In the actuator that sets a fire nozzle's spray, a turning screw must push and pull a rod through exactly 25 mm. This part links the two and also provides the end stops. The datum is the rod's rear face, with the rod fully forward.

- Screw: M10 × 1.5, stainless, about 290 rpm. Its thread runs from 28.5 mm behind the datum to 11 mm ahead of it.
- Rod: 18 mm outside, with an M14 × 1 thread 12 mm deep in its rear.
- Guide tube round them: 22 mm bore from 29 mm behind up to the datum, where it steps in to 18.16 mm.
- A steel washer with a 19 mm hole closes the tube's rear end.
- Peak force 750 N either way, also when stalled on a stop.
- Greased and sealed from the weather.
- 300 nozzles a year, one in each.

Bronze runs well on a stainless screw, so the nut is turned from phosphor bronze bar.

The travel comes from its flange. The tube has 29 mm of room, so a 4 mm flange leaves the 25 mm asked for. At 21.5 mm across, it slides in the 22 mm bore and lands on the step in front and on the washer behind. No other stop is needed.

Pushing, the flange bears directly on the rod's end. Pulling, the M14 × 1 thread takes the load. The thinnest place is the 12.6 mm relief next to the flange: 750 N over 46 mm² is 16 MPa. Pushing, the screw's torque of up to 0.6 N m tends to unscrew the nut from the rod, so the M14 × 1 thread is degreased and set in medium threadlocker.

The inner thread is 13 mm long, nearly nine turns, so the flanks see only about 4 MPa. It ends 10 mm ahead of the datum and stays fully on the screw at both ends of the stroke. A shallow 16 mm recess opens the rear.

The model, in build123d:

```python
"""Drive nut. z runs forward along the screw; the datum, the rod's rear face, lies at z = ROD_BACK = 52.5."""

from build123d import *

STROKE = 25
SMALL_HUB = 14
ROD_D = 18
NUT_FLANGE = 4
STOP_WASHER = 1.5
NUT_STOP = SMALL_HUB + 8 + STOP_WASHER
ROD_BACK = NUT_STOP + NUT_FLANGE + STROKE


def outline(points, on=Plane.XY):
    """A closed sketch; a point's third number chamfers that corner, or rounds it if negative."""
    with BuildSketch(on) as sketch:
        Polygon(*[p[:2] for p in points], align=None)
        for u, v, size in (p for p in points if len(p) == 3):
            corner = sketch.vertices().sort_by_distance((u, v, 0))[0]
            chamfer(corner, size) if size > 0 else fillet(corner, -size)
    return sketch.sketch


def turn(points, at=Location(), mode=Mode.ADD):
    """Revolves a half section of (diameter, height) points about the z axis of at."""
    revolve(at * outline([(p[0] / 2, *p[1:]) for p in points], Plane.XZ), Axis.Z.located(at), mode=mode)


back = ROD_BACK - NUT_FLANGE
with BuildPart() as part:
    turn([(10, back + 1), (16, back + 1), (16, back), (ROD_D + 3.5, back, 0.3), (ROD_D + 3.5, ROD_BACK, 0.3), (12.6, ROD_BACK), (12.6, ROD_BACK + 1.5), (14, ROD_BACK + 1.5), (14, ROD_BACK + 10, 0.6), (10, ROD_BACK + 10)])

result = part.part
```
